Please design the upright for the side and rear walls of a clean-room machine that washes wafer pods. There are ten in each machine and we build 20 machines a year, so 200 posts.

Measure in mm from the post's foot and from its outer face, which lies flush with the skin.
- Frame tubes of 304, 50 wide, meet the inner face from 0 to 100 up. Another, also 50 wide, lies on the top end at 2020. A 15 mm plate is welded under the foot of six posts; nothing covers the other four. Each plate has an M16 hole below the tube for a levelling foot, and in two of the six it stays empty.
- A bay opens on one side or on both, 25 from the post's centre line. Depending on the place, it holds doors, fixed panels or both. The panels' M5 screws arrive sideways, 11 behind the outer face, at heights of 240, 615, 815, 1330, 1530 or 1920.
- The roof carries six fan filter units of 29 kg each. Somebody may also lean on a post halfway up with 200 N.

Nothing on it may collect particles.

The post ties base and roof together and gives panels on either side a thread. It is 304 square tube, 50 x 50 x 3, sawn to 2020, drilled and tapped, and polished once the frame is welded. A closed tube has no grooves to hold particles, and it welds directly to the 304 frame.

The push is the harder load. Over the free 1920 it gives 200 x 1920 / 4 = 96,000 N mm. On about 7,500 mm³ at a row of threads that is 13 N/mm². Even if all six filter units stood on one post, 1,707 N on 518 mm² would add only 3 N/mm².

The M5 threads sit 11 behind the outer face. The 3 mm wall gives each almost four turns. All six heights are drilled through both side walls, twelve threads in all. Some stay empty in any one place, but a single piece then fits all ten.

Left open, the tube would collect particles: each empty thread is a hole into it, four of the ten feet are open, and two more are open through the empty M16 hole in their plate. So once the frame is welded and polished, every empty thread gets a stainless M5 x 5 set screw, flush and bedded in clean-room sealant that also fills its socket. The frame's designer is asked to close the feet. The two empty M16 holes get an M16 x 16 set screw each, fitted in the same way. Each of the four uncovered feet gets a 3 mm plate, 50 x 50, its corners rounded 4.5 like the tube's, welded on all round and ground flush, so that the panels still fit beside the post.

The part in build123d (millimetres):

```python
"""Wall post. Its foot is on z = 0, its centre line is the z axis, and its outer face is at y = -25."""

from build123d import *

def grid(xs, ys, zs=0):
    """All points of those coordinates; each is a number or several."""
    xs, ys, zs = (v if isinstance(v, (tuple, list)) else (v,) for v in (xs, ys, zs))
    return [(x, y, z) for x in xs for y in ys for z in zs]


NX = (-1, 0, 0)
BASE_Z = 120
HEAD_Z = 2140
POST = 50
POST_TUBE = (POST, POST, 3)
PANEL_SCREW_IN = 11  # behind the skin's face
PANEL_SCREWS_Z = (360, 735, 935, 1450, 1650, 2040)
ADD, CUT = Mode.ADD, Mode.SUBTRACT


def facing(at, way, across=None):
    """A place whose z points that way."""
    return Location(Plane(origin=at, z_dir=way, x_dir=across))


def boss(d, points, way, length, mode=ADD):
    with Locations(*[facing(p, way) for p in (points if isinstance(points, list) else [points])]):
        Cylinder(d / 2, length, align=(Align.CENTER, Align.CENTER, Align.MIN), mode=mode)


def drill(d, points, way, depth):
    boss(d, points, way, depth, CUT)


def box_tube(size, plane, limits):
    width, height, wall = size
    with BuildSketch(plane.offset(limits[0]), mode=Mode.PRIVATE) as section:
        RectangleRounded(width, height, 1.5 * wall)
        RectangleRounded(width - 2 * wall, height - 2 * wall, 0.5 * wall, mode=CUT)
    extrude(section.sketch, limits[1] - limits[0])


with BuildPart() as post:
    box_tube(POST_TUBE, Plane.XY, (0, HEAD_Z - BASE_Z))
    drill(5, grid(POST / 2, PANEL_SCREW_IN - POST / 2, [z - BASE_Z for z in PANEL_SCREWS_Z]), NX, POST)  # M5; a flush set screw in sealant closes each that stays empty

result = post.part
```
